Four arms carry the motors of a quadcopter that students crash daily, so 800 are needed a year plus spares, and one kind should fit all four corners, which mirror each other. With the craft's centre as datum, the motor axis is at (87.5, 70.7) mm, with four M3 screws on a 16 mm circle, a foot 24 mm across, a body of 14.3 mm radius and a shaft end that needs a 7 mm relief; the root is held between two flat plates by M3 screws at (18.3, 26.5) and (10.2, 35.7), meets its mirror image at x = 0, and must clear a circuit board that ends at y = 21. The rotor lifts with 17 N, three 1.6 mm wires run along the top, and a radio antenna lies close underneath.

One kind for both hands settles the form: a flat piece with plain through holes, which is simply turned over. I rout it from 6 mm phenolic laminate. It does not conduct, so it neither shades the antenna nor shorts a chafed wire.

The shank is 11 mm wide, room for three wires side by side. Its weakest section lies 76 mm from the motor, where 17 N gives 17 x 76 / 66 mm³ = 20 MPa. At 7 GPa the tip rises 1.8 mm, which I accept as the price of an insulating arm.

The head flares to 24.6 mm round the motor screws and runs out to a point 27.8 mm beyond the axis, so end-on the arm meets an obstacle before the motor's body does. At the sides the head reaches only 12.3 mm from the axis, so there the body stands 2 mm proud and takes the knock itself. The root spreads round both screws and is cut off square to its partner, with 0.2 mm between them. Its edge at y = 22 clears the board by 1 mm. The point also has a 5 mm hole.

The part in build123d (millimetres):

```python
"""Arm. About the motor's axis, x outward. Turned over, the same arm serves the other hand."""

from math import cos, radians, sin
from build123d import *

MOTOR_X, MOTOR_Y = 87.5, 70.7
ARM_ANGLE = 28.4  # from the x axis
ARM_T = 6
MID_POST = (10.2, 35.7)
ARM_BOLT = (18.3, 26.5)
M3_CLEAR = 3.2
ROOT_R, ROOT_Y, ROOT_GAP = 4.5, (22, 31.5), 0.2  # the arm roots meet in pairs
ARM_W = 11
ARM_HEAD = [(-14.2, ARM_W / 2, 3), (-12.6, 8.5, 3), (-10.5, 12.3, 3), (-5.5, 12.3, 3), (0, 9.8, 3), (5.5, 12.3, 3), (10.5, 12.3, 3), (13, 8.3, 2), (21, 6.2, 20), (27.8, 1.6, 2)]
TIP_HOLE_X, TIP_HOLE_D, SHAFT_RELIEF = 15.2, 5, 7
MOTOR_PCD = 16  # the 2207's "16 x 16": four M3 on a 16 mm circle


def both_sides(*places):
    return [(side * x, y) for x, y in places for side in (1, -1)]


def four_corners(place):
    """Front left, front right, rear left, rear right."""
    return both_sides((place[0], -place[1]), place)


def turned(x, y, angle):
    return x * cos(radians(angle)) - y * sin(radians(angle)), x * sin(radians(angle)) + y * cos(radians(angle))


def on_arm(x, y):
    """A place of the craft, seen from the rear left arm."""
    return turned(x - MOTOR_X, y - MOTOR_Y, -ARM_ANGLE)


def outline(corners, about=None):
    """A face through corners (x, y, radius); with about, they are one half of it, mirrored about that axis."""
    corners = [(*c, 0)[:3] for c in corners]
    if about:
        corners += [(-x, y, r) if about == "y" else (x, -y, r) for x, y, r in reversed(corners)]
    if sum(a[0] * b[1] - a[1] * b[0] for a, b in zip(corners, corners[1:] + corners[:1])) < 0:
        corners.reverse()
    with BuildSketch(mode=Mode.PRIVATE) as face:
        Polygon(*[c[:2] for c in corners], align=None)
        for x, y, radius in corners:
            if radius:
                fillet(face.vertices().sort_by_distance((x, y, 0))[0], radius)
    return face.sketch


MOTOR_PLACES = four_corners(turned(MOTOR_PCD / 2, 0, 45))


def root_corners():
    """The edge that arm root and clamp plate share, round the bolt and round the post."""
    (bolt_x, _), (post_x, post_y) = ARM_BOLT, MID_POST
    return [(bolt_x + ROOT_R, ROOT_Y[0], ROOT_R)], [(post_x + 2.5, post_y + ROOT_R, 4), (post_x - 3.5, post_y + ROOT_R, 3)]


round_bolt, round_post = root_corners()
root = [(*on_arm(x, y), r) for x, y, r in round_post + [(ROOT_GAP / 2, ROOT_Y[1], 1), (ROOT_GAP / 2, ROOT_Y[0], 1)] + round_bolt]
head = [(x, -y, r) for x, y, r in ARM_HEAD] + ARM_HEAD[::-1]
with BuildPart() as arm:
    with BuildSketch():
        add(outline(head + [(on_arm(*MID_POST)[0] + 9, ARM_W / 2, 4)] + root + [(on_arm(*ARM_BOLT)[0] + 6.2, -ARM_W / 2, 2)]))
        with Locations(MOTOR_PLACES + [on_arm(*ARM_BOLT), on_arm(*MID_POST)]):
            Circle(M3_CLEAR / 2, mode=Mode.SUBTRACT)
        Circle(SHAFT_RELIEF / 2, mode=Mode.SUBTRACT)
        with Locations((TIP_HOLE_X, 0)):
            Circle(TIP_HOLE_D / 2, mode=Mode.SUBTRACT)
    extrude(amount=ARM_T)

result = arm.part
```
